Deep inside a pneumatic gripper, this bell crank swings on a 6 mm shoulder screw and moves one jaw radially by exactly twice the travel of a central spool. From the pivot at mid-stroke, the jaw's 7 mm cross slot is centred 42.5 mm forward and 4.5 mm toward the spool. The spool's 6 mm ring groove is centred 2.25 mm rearward; the spool's axis is 28 mm inward of the pivot, its neck 10 mm and its collar 18 mm in diameter. The spool moves 2 mm each way. Sideways a greased slot 6 mm wide guides the hub. Loads reach 266 N at the jaw and 532 N at the spool, and stiffness at the jaw should be about 2.7 kN/mm, to match shorter levers beside it. The yearly need is 600.

Square arms in a 2:1 ratio keep the travel exact. The spool tip therefore sits 21.25 mm inward and 2.25 mm rearward of the pivot.

A jaw arm over 42 mm long would be soft if it were slim, so this lever is deep. Both arms taper from a 13 mm hub to 3.4 mm behind their tips, and a belly on the jaw arm's inner edge still has 5 mm of half depth 12 mm from the tip. The stiffness is an estimate to be tested. Bending in the spool arm peaks near 90 MPa.

A full round spool tip would reach to 3.7 mm from the axis and strike the neck, which has a 5 mm radius. I crop it 0.7 mm past its centre; the contact points on the groove's flanks remain.

It is milled from 42CrMo4, 5.9 mm thick, hardened and ground. The tips are 6.9 and 5.9 mm wide, for 0.1 mm play.

The model, in OpenSCAD:

```openscad
// Long lever.

$fn = 96;

RUN = 0.05;  // play of a sliding fit
LONG_PIVOT_R = 28;
LONG_PIVOT_AT = 54;
SHOULDER_D = 6;
JAW_R = [8.5, 38.5];
RATIO = 2;
LEVER_T = 5.9;
JAW_TIP_AT = 11.5;
JAW_TIP_D = 7;
SPOOL_TIP_D = 6;
TIP_PLAY = 0.1;  // the tips are hardened as milled
LONG_HUB_R = 6.5;
LONG_ARMS = [[LONG_HUB_R, 1.7], [LONG_HUB_R, 1.7]];  // jaw arm, spool arm: half widths at the pivot and at the tip
LONG_BELLY = [12, 5];  // inner edge of the long jaw arm: this far from the tip it has this half width
LONG_TIP_CROP = 0.7;  // the long lever's tip ends this far past its centre, to clear the spool's neck
LEVER_FILLET = 2.2;
JAW_MID = (JAW_R[0] + JAW_R[1]) / 2;

function polar(radius, angle) = radius * [cos(angle), sin(angle)];

// Centres of a lever's jaw tip and spool tip, from its pivot: outward, forward.
function lever_tips(pivot_r, pivot_at) =
    let (out = JAW_MID - pivot_r, forward = pivot_at - JAW_TIP_AT)
    [[out, forward], [-forward / RATIO, out / RATIO]];

LONG_TIPS = lever_tips(LONG_PIVOT_R, LONG_PIVOT_AT);

// A tapered arm between a circle round the pivot and the neck behind a tip.
// A belly deepens it on its left side.
function arm_corners(tip, root, neck, belly = []) =
    let (
        angle = atan2(tip[1], tip[0]),
        spread = acos((root - neck) / norm(tip)),
        right = polar(1, angle - spread),
        left = polar(1, angle + spread),
        way = tip / norm(tip)
    )
    [
        right * root,
        tip + right * neck,
        tip + left * neck,
        if (len(belly) > 0) tip - way * belly[0] + [-way[1], way[0]] * belly[1],
        left * root
    ];

jaw_tip = LONG_TIPS[0];
spool_tip = LONG_TIPS[1];

module outline() {
    circle(LONG_HUB_R);
    polygon(arm_corners(jaw_tip, LONG_ARMS[0][0], LONG_ARMS[0][1], LONG_BELLY));
    polygon(arm_corners(spool_tip, LONG_ARMS[1][0], LONG_ARMS[1][1]));
    translate(jaw_tip)
        circle(d = JAW_TIP_D - TIP_PLAY);
    translate(spool_tip)
        circle(d = SPOOL_TIP_D - TIP_PLAY);
}

module profile() {
    difference() {
        // round the inner corners only
        offset(r = -LEVER_FILLET)
            offset(r = LEVER_FILLET)
                outline();
        translate([spool_tip[0] - LONG_TIP_CROP - SPOOL_TIP_D, spool_tip[1] - SPOOL_TIP_D / 2])
            square(SPOOL_TIP_D);
        circle(d = SHOULDER_D + RUN);
    }
}

linear_extrude(height = LEVER_T, center = true)
    profile();
```
